- Frames and holds the window through which a robot's camera reads a label on the cart above.
- The window is a glass disc, 72 x 3 mm. It lies in a 73 mm hole in a 10 mm steel plate, level with the plate's top, and is held only by this part.
- The plate has four M3 threads on an 86 mm circle.
- Around it lies a 3 mm rubber pad with a 100.6 mm hole. Carts of up to 200 kg rest on the pad and sometimes scrape across it, so nothing may stand above it.
- The camera needs 60 mm of clear view.
- Volume: 200 a year. It can't be repainted in service.

Carts scrape over this ring, and a coating would soon wear through. Bare 304 stainless needs none. A flat ring of 3 mm sheet, laser-cut and then countersunk, is level with the pad and needs no turning.

The outside is 100 mm, which leaves 0.3 mm to the pad all round. The bore is 64 mm: wide enough for the camera, and 4 mm smaller in radius than the glass. That 4 mm ring is the glue face from which the glass hangs, 3 mm below anything that slides across.

Outside the plate's hole, 13.5 mm of the ring lies on steel, so a cart's weight passes straight into the plate. The four screws are countersunk 1.9 mm deep, and 1.1 mm of full metal stays under their heads.

The part in CadQuery (millimetres):

```python
"""Window bezel."""

import cadquery as cq

GRIP_T = 3
BEZEL_D = 100
BEZEL_BORE = 64
BEZEL_PCD = 86
CLEAR = {3: 3.4, 4: 4.5, 5: 5.5, 6: 6.6, 8: 9, 12: 13.5}
SUNK_HEAD = 2.24  # ISO 10642: head over thread


bezel = (
    cq.Workplane("XY")
    .circle(BEZEL_D / 2)
    .circle(BEZEL_BORE / 2)
    .extrude(GRIP_T)
    .faces(">Z")
    .workplane(origin=(0, 0, GRIP_T))
    .polarArray(BEZEL_PCD / 2, 45, 360, 4)
    .cskHole(CLEAR[3], SUNK_HEAD * 3, 90)
)

result = bezel
```
